A window handle's upper fixing screw lies at the bottom of a recess in the white backplate, and this cap hides it. The recess is shield-shaped, 11.6 mm long and 10.2 mm across at its widest, and opens at 2 degrees a side towards its mouth. Its flat floor surrounds the screw's head, which lies below it. The plate's face is crowned to a 92 mm radius and slopes, so the recess is about 5 mm deep at its foot and 2 mm at its round top.

The cap must stay in through cleaning and knocks, yet come out with a small screwdriver and go back. It should look like part of the plate. 200,000 are needed a year.

A soft cap can grip a painted recess whose size varies with its coat, and can be prised out without chipping the paint. So it is moulded in off-white TPE, with no finishing.

The body follows the recess's outline. A ring round the lowest 1 mm of the skirt stands 0.3 mm outside the recess's floor outline and is squeezed as the cap goes in. Above the ring the skirt only fits closely, so this band does most of the gripping.

The face repeats the plate's crown and stands about 0.2 mm above it, bare or painted, since paint on the recess's floor lifts the cap about as much as paint on the face raises the plate. Its edge is rounded by 0.3 mm. The cap is hollow behind, with walls of about 1.2 mm, so the skirt can give and the face does not sink as it cools.

The model, in FreeCAD:

```python
"""Screw cap. The soft ring round its skirt is squeezed into the recess.

It is drawn in its place on the plate: Y runs up from the handle's pivot, where the crown is highest,
and Z runs out from the plate's back. The recess's foot is at Y = 16.5 and its floor at Z = 4.
"""

import math

import FreeCAD as App
import Part
from FreeCAD import Vector

EDGE_R = 0.3
SEAT = 12
CROWN_Z = 10.6
CROWN_R = 92
CAP_Z, CAP_RING, CAP_RING_H = 4, 0.3, 1  # the cap seats above the screw's head, and grips by a ring
CAP = (28.1, 22, 16.5, 10.2, 8.2, 0.8)
RIB = 1.2


def arc(centre, start, end):
    """The shorter arc about centre from start to end."""
    middle = (start - centre) + (end - centre)
    middle.normalize()
    return Part.Arc(start, centre + middle * (start - centre).Length, end).toShape()


def toward(start, through, distance):
    """The point at a distance from start, on the ray through another point."""
    direction = through - start
    direction.normalize()
    return start + direction * distance


def flip(point):
    return Vector(-point.x, point.y, point.z)


def shield(sizes, z, grow=0):
    """The cap's outline at height z: a round top, bowed sides and a blunt foot."""
    top, waist, bottom, width, foot, corner = sizes
    half, toe = width / 2 + grow, (foot / 2 + 0.7 * grow, bottom - grow + foot / 18)
    dx, dy = half - toe[0], waist - toe[1]
    bow = (dx**2 + dy**2) / (2 * dx)  # radius of the sides, upright at the waist
    rise = foot / 18
    sole = (toe[0] ** 2 + rise**2) / (2 * rise)  # radius of the foot
    r = max(corner + grow, 0.4)

    # the corner's centre lies r inside both the side and the foot
    side_centre = Vector(half - bow, waist, z)
    foot_centre = Vector(0, bottom - grow + sole, z)
    axis = foot_centre - side_centre
    span = axis.Length
    axis.normalize()
    along = (span**2 + (bow - r) ** 2 - (sole - r) ** 2) / (2 * span)
    across = math.sqrt((bow - r) ** 2 - along**2)
    corner_centre = side_centre + axis * along + Vector(axis.y, -axis.x, 0) * across

    hip = Vector(half, waist, z)
    side_end = toward(side_centre, corner_centre, bow)
    foot_end = toward(foot_centre, corner_centre, sole)

    # the top is a cubic in two equal spans, upright at both ends
    chord = math.hypot(half, top + grow - waist)
    shoulder = waist + 1.3 * chord / 3
    poles = [
        hip,
        Vector(half, shoulder, z),
        Vector(0, 2 * (top + grow) - shoulder, z),
        Vector(-half, shoulder, z),
        flip(hip),
    ]
    spline = Part.BSplineCurve()
    spline.buildFromPolesMultsKnots(poles, [4, 1, 4], [0, chord, 2 * chord], False, 3)

    return Part.Wire(
        [
            spline.toShape(),
            arc(flip(side_centre), flip(hip), flip(side_end)),
            arc(flip(corner_centre), flip(side_end), flip(foot_end)),
            arc(foot_centre, flip(foot_end), foot_end),
            arc(corner_centre, foot_end, side_end),
            arc(side_centre, side_end, hip),
        ]
    )


def crown(drop=0):
    """All that lies under the backplate's crowned face."""
    ball = Part.makeSphere(CROWN_R - drop)
    ball = ball.rotated(Vector(0, 0, 0), Vector(0, 1, 0), 90)  # keeps the seam and poles off the cap
    return ball.translated(Vector(0, 0, CROWN_Z - CROWN_R))


def cap_body(wall=0):
    body = Part.makeLoft(
        [shield(CAP, CAP_Z, 0.1 - wall), shield(CAP, SEAT, -0.05 - wall)], True
    ).common(crown(wall - 0.2))
    edges = [e for f in body.Faces if isinstance(f.Surface, Part.Sphere) for e in f.Edges]
    return body.makeFillet(EDGE_R, edges)


ring = Part.makeLoft(
    [shield(CAP, CAP_Z, CAP_RING), shield(CAP, CAP_Z + CAP_RING_H, CAP_RING - 0.05)], True
)

result = cap_body().fuse(ring).cut(cap_body(RIB)).removeSplitter()
Part.show(result)
```
